This upright shaft carries the spinning head of a centrifugal governor, at up to 1,800 rpm with a little oil. Heights count from the foot of its only bearing, a brass column with a 2 mm reamed bore, 10.3 mm long. Below, a bevel pinion with a 2 mm bore, held by a set screw, occupies −6.5 to −0.1 mm. Above, a sleeve with a 2.05 mm bore and a 3.6 mm foot slides on the shaft and must come to rest at 11.1 mm. The head is pressed on at the top, in a 2 mm bore from 35.4 to 38.4 mm. The shaft must also carry the head's weight on the column. Torque is a few N mm. One per engine, 300 engines a year.

One small collar can do two jobs here: rest on the column and stop the sleeve. I make it solid with the shaft, 2.9 mm in diameter, from 10.35 to 11.1 mm. It is placed 0.05 mm above the column and settles on it under the head's weight, and its top is the sleeve's rest. Settled, that rest is at 11.05 mm, 0.05 mm below the height asked; the latch that the sleeve works is set by feeler after assembly, which takes this up.

The shaft is 420 stainless, hardened and then ground down to the collar, because it runs in brass with little oil. The running diameter is 1.96 mm, giving 0.04 mm of play in the column. The top 3 mm is left at 2.015 mm for the press fit. Everything above the collar goes on from the top, and the long stretch below the press seat lets the sleeve slide freely.

The shaft is 44.8 mm long and ends level with the pinion's lower end, within 0.1 mm. Both ends are chamfered to enter their bores.

The model, in CadQuery:

```python
"""Spindle. Hardened and ground; its collar rides on the column and stops the sleeve.

The model's z = 0 is the shaft's lower end, 6.4 mm below the column's foot. SPINDLE_FOOT, SPINDLE_TOP, COLUMN_TOP,
SLEEVE_Z and SPRING_SEAT count from the engine's crank axis, 27.1 mm below the column's foot.
"""

import cadquery as cq

PLAY = 0.04
TIGHT = 0.03
SNUG = 0.015
SPINDLE_D = 2
SPINDLE_COLLAR_D = 2.9
SPINDLE_FOOT = 20.7
SPINDLE_TOP = 65.5
COLUMN_TOP = 37.4
SLEEVE_Z = 38.2
SPRING_SEAT = 62.5


def stepped_shaft(d, length, seat):
    """A running shaft whose stretch seat = (from, to) is a press fit."""
    run, grip, (a, b) = (d - PLAY) / 2, (d + (TIGHT if d > 4 else SNUG)) / 2, seat
    start = [(grip - 0.2, 0), (grip, 0.2)] if a == 0 else [(run - 0.2, 0), (run, 0.2), (run, a), (grip, a + 0.3)]
    end = [(grip, b - 0.2), (grip - 0.2, b)] if b == length else [(grip, b - 0.3), (run, b), (run, length - 0.2), (run - 0.2, length)]
    return (
        cq.Workplane("XZ")
        .polyline([(0, 0), *start, *end, (0, length)])
        .close()
        .revolve(360, (0, 0, 0), (0, 1, 0))
    )


SPINDLE_L, SPINDLE_COLLAR = SPINDLE_TOP - SPINDLE_FOOT, (COLUMN_TOP + 0.05 - SPINDLE_FOOT, SLEEVE_Z - SPINDLE_FOOT)

low, high = SPINDLE_COLLAR
collar = cq.Workplane("XY", origin=(0, 0, low)).circle(SPINDLE_COLLAR_D / 2).extrude(high - low)
spindle = stepped_shaft(SPINDLE_D, SPINDLE_L, (SPRING_SEAT - SPINDLE_FOOT, SPINDLE_L)).union(collar)

result = spindle
```
